A long sheet cover hides the drive belt in the front of a machine's beam. At each end of the beam a small block joins this cover to the beam's end plate.

Heights are from the beam's underside, depths from its front face.

- End plate: 3 mm thick, with M4 screws along the beam at 12 mm depth, heights 145 and 235.
- Cover: its inner face stands 8.5 mm in front of the beam. M4 screws enter it from the front, 6 mm in from the beam's end, at heights 133 and 247.
- Room: the beam's recess, 30 mm deep, from height 110 to 262. A belt pulley begins 29 mm from the beam's end.
- Load: about 10 N, half the cover's weight.
- 80 a year. One design should serve both ends.

The load is trifling, so the threads and the room set the shape: a bar of 6061-T6, sawn from 12 × 35 mm flat stock to 132 mm.

Its 12 mm thickness puts the cover's screws, 6 mm from the end plate, in the middle of the edge, and leaves 17 mm to the pulley. The 35 mm width reaches from the cover's back to 3.5 mm short of the recess's floor, so the block never bears there and pushes the cover out.

All holes lie evenly about the middle of the length, and the two for the end plate are tapped right through. The same block therefore fits the left and the right end. The cover's threads are blind, 8 mm deep, and lie 12 mm above or below the through holes, so they don't meet. Holes are drilled and tapped in a jig; nothing else is machined.

The model, in build123d:

```python
"""Cover block."""

from build123d import *

SKIN = 1.5
BELT_COVER_Y = -10
COVER_BLOCK, COVER_BLOCK_Z = (12, 35), (124, 256)
X, Y, Z = Vector(1, 0, 0), Vector(0, 1, 0), Vector(0, 0, 1)
CUT = Mode.SUBTRACT
PITCH = {2: 0.4, 3: 0.5, 4: 0.7, 5: 0.8, 6: 1, 8: 1.25, 10: 1.5, 20: 2.5}
BOTH = (-1, 1)


def at(x, y, z, up=Z, along=None):
    """A place whose z points along up. A screw's seat has its origin under the head."""
    return Location(Plane((x, y, z), x_dir=along, z_dir=up))


def outline(*corners):
    """A sketch through corners (u, v) or (u, v, radius)."""
    area = sum(a[0] * b[1] - b[0] * a[1] for a, b in zip(corners, (*corners[1:], corners[0])))
    with BuildSketch() as sketch:
        Polygon(*[c[:2] for c in corners[::1 if area > 0 else -1]], align=None)
        for c in corners:
            if len(c) > 2 and c[2]:
                fillet(sketch.vertices().sort_by_distance((c[0], c[1], 0))[0], c[2])
    return sketch.sketch


def oblong(u0, u1, v0, v1, r=0):
    return outline((u0, v0, r), (u1, v0, r), (u1, v1, r), (u0, v1, r))


def prism(plane, sketch, start, end, mode=Mode.ADD, taper=0):
    """Extrudes a sketch between two offsets of a plane."""
    if end < start and taper:
        plane, sketch, start, end = Plane(plane.origin, plane.x_dir, -plane.z_dir), sketch.mirror(Plane.XZ), -start, -end
    return extrude(plane.offset(start) * sketch, amount=end - start, dir=plane.z_dir, taper=taper, mode=mode)


def along_z(sketch, start, end, mode=Mode.ADD, taper=0):
    return prism(Plane.XY, sketch, start, end, mode, taper)


def round_bar(d, start, end, places=(Location(),), mode=Mode.ADD):
    with Locations(*[p * Pos(0, 0, (start + end) / 2) for p in places]):
        Cylinder(d / 2, abs(end - start), mode=mode)


def bore(d, start, end, places=(Location(),)):
    round_bar(d, start, end, places, CUT)


def tapped(seats, size, depth, skip=0, blind=True):
    """Tapped holes that begin skip under the seats. A blind one is drilled three pitches deeper."""
    bore(size, -skip, -skip - depth, seats)
    if blind:
        bore(size - PITCH[size], -skip, -skip - depth - 3 * PITCH[size], seats)


BLOCK_HOLES = ((12, 145), (12, 235))
BELT_COVER_SCREWS = [at(COVER_BLOCK[0] / 2, BELT_COVER_Y, z - 9 * s, -Y) for z, s in zip(COVER_BLOCK_Z, BOTH)]

with BuildPart() as block:
    (t, w), front = COVER_BLOCK, BELT_COVER_Y + SKIN
    along_z(oblong(0, t, front, front + w), *COVER_BLOCK_Z)
    tapped([at(t, y, z, X) for y, z in BLOCK_HOLES], 4, t, blind=False)
    tapped(BELT_COVER_SCREWS, 4, 8, SKIN)

result = block.part
```
